- Keeps the battery of a toy quadcopter from rattling in its bay, and lets it be changed without tools once the bay is open.
- Datum: underside of the bay's roof, z = 0, with y measured along the craft.
- The roof has ventilation windows. Between them a solid strip runs from y −7.3 to 2.3, 21 mm wide.
- The cell is a soft pouch, 20 × 32 mm and 8 g, centred at y −2.5. Its upper face lies at z −1.0 when the door below is shut.
- The pouch must not be dented, and it gets warm in use.
- Falls of 1 m on a hard floor.
- 100,000 a year.

The gap over the cell is only 1 mm, and pouch cells vary in thickness, so the filler has to be soft. A self-adhesive foam pad 1.5 mm thick is squeezed by a third when the door shuts. That presses the cell on the door without a hard point on the pouch.

The pad stays on the roof when the cell is changed, so there is nothing loose to lose. It measures 14 × 9 mm. The 9 mm fits the solid strip of 9.6 mm with 0.3 mm to spare at each edge, so the adhesive has a full backing and the windows stay open for air.

It is cut from sheet with a simple die. Corners rounded to 1 mm are less likely to peel than sharp ones.

The model, in build123d:

```python
"""Cell pad, before it is squeezed. The origin is the middle of its lower face, on the craft's centre line at y -2.5, z -1.5 from the brief's datum; the upper face sticks to the roof."""

from build123d import *

CELL_PAD, PAD_R = (14, 9, 1.5), 1  # the cell squeezes it by a third
size = CELL_PAD

with BuildPart() as foam:
    with BuildSketch():
        RectangleRounded(*size[:2], PAD_R)
    extrude(amount=size[2])

result = foam.part
```
